Design the deck that roofs the fan compartment of a clean bench and carries its hood. In mm, x is from the centre, y back from the worktop's front edge, z up from the floor.

It fits between legs at x ±530, with its top at z 725, behind a front wall whose inner face is y 411.2. The rear plane is y 816; the service opening below z 700 stays clear.

Two 4.5 kg blowers hang under it and blow up through it at x ±265, y 735. Their foam seals, 254 x 124, must not touch it.

Hood bolts, M6: y 650, x ±230, ±505; y 775, x 0, ±505. A 250 N push on the canopy pulls each front one with 250 x 0.854 / 0.166 / 4 = 322 N. Worktop bolts, M6: y 465, x ±510. Earth screw, M4: x 0, y 589. Rear panel, z 712: M4 screws at x ±77, ±232, ±387; 4 mm pins at x ±340. Yearly need: 300.

A flat plate with two large holes would be weak where it matters: behind the blower openings only 17 mm of sheet is left. So the deck is a shallow channel of 1.21 mm DC01 steel, with a 25 mm flange turned down at front and rear. It is laser cut, bent, welded in and powder coated.

The rear flange stiffens that narrow strip. It also gives the service panel its upper seat, with six holes for pressed-in M4 nuts and two for the hanging pins, and it ends at z 700, just clear of the opening. The front flange lies flat against the compartment's wall, which makes a lap for spot welds.

Each opening is 258 x 128 mm, 2 mm larger than the seal on every side, so the blower's shaking does not pass through the seal into the deck.

Seven holes take pressed-in M6 nuts from below. Four are in the front row, where a push on the canopy peels the hood upward, and the bolts draw their nuts against the sheet.

CAD program (CadQuery, mm):

```python
"""Deck."""

import cadquery as cq

T = 1.21
LIP = 20
WIDTH, LEG_W = 1200, 70
KNEE = WIDTH / 2 - LEG_W
BOX_Y = 410
WALL_Y = 600
BACK_Y = 816
DECK_Z = 725
SILL_Z, DECK_LIP = 175, 25  # edges of the service opening
FOAM_W = 16
GRIP_X = 340
SCREW_IN = LIP - FOAM_W / 2
STIFFENER_YS, STIFFENER_X = (115, 290, 465), KNEE - 20
BLOWER_XS, BLOWER_Y, OUTLET = (-265, 265), 735, (228, 98)
SEAL = (OUTLET[0] + 16, OUTLET[1] + 16)
SEAL_W = 10
CLINCH_HOLE = {3: 4.2, 4: 5.4, 6: 8.7}
CLEAR = {3: 3.4, 4: 5, 6: 7}
DRILL = 8

SERVICE_W = 2 * KNEE + 2 * SCREW_IN
SERVICE_ROW = 8
SERVICE_Z = DECK_Z - DECK_LIP + SCREW_IN
SERVICE_HOLES = [(SERVICE_W * (i / (SERVICE_ROW - 1) - 0.5), SERVICE_Z) for i in range(1, SERVICE_ROW - 1)]
SERVICE_PINS = [(-GRIP_X, SERVICE_Z), (GRIP_X, SERVICE_Z)]
HOOD_BOLTS = [(x, y) for y, xs in ((650, (-505, -230, 230, 505)), (775, (-505, 0, 505))) for x in xs]
WORKTOP_BOLTS = [(x, STIFFENER_YS[-1]) for x in (-STIFFENER_X, STIFFENER_X)]
BOND_AT = (0, WALL_Y - 11)  # earths the worktop to the deck


def block(front, back, top, radius):
    """A full-width block up from the lips' edges, rounded along its top."""
    bottom = DECK_Z - DECK_LIP
    return (
        cq.Workplane("XY", origin=(0, front, bottom))
        .box(2 * KNEE, back - front, top - bottom, centered=(True, False, False))
        .edges("|X and >Z")
        .fillet(radius)
    )


# the blowers' seals reach through to the plenum
seal_openings = (
    cq.Sketch()
    .push([(x, BLOWER_Y) for x in BLOWER_XS])
    .rect(SEAL[0] + SEAL_W + 4, SEAL[1] + SEAL_W + 4)
    .reset()
    .vertices()
    .fillet(5)
)

deck = block(BOX_Y + T, BACK_Y, DECK_Z, 2 * T).cut(block(BOX_Y + 2 * T, BACK_Y - T, DECK_Z - T, T))

deck = (
    deck.faces(">Z")
    .workplane(origin=(0, 0, DECK_Z))
    .placeSketch(seal_openings)
    .cutBlind(-DRILL)
    .pushPoints([BOND_AT])
    .hole(CLEAR[4], DRILL)
    .pushPoints(WORKTOP_BOLTS)
    .hole(CLEAR[6], DRILL)
    .pushPoints(HOOD_BOLTS)
    .hole(CLINCH_HOLE[6], DRILL)
)

deck = (
    deck.faces(">Y")
    .workplane(origin=(0, BACK_Y, 0))
    .pushPoints(SERVICE_PINS)
    .hole(4, DRILL)
    .pushPoints(SERVICE_HOLES)
    .hole(CLINCH_HOLE[4], DRILL)
)

result = deck
```
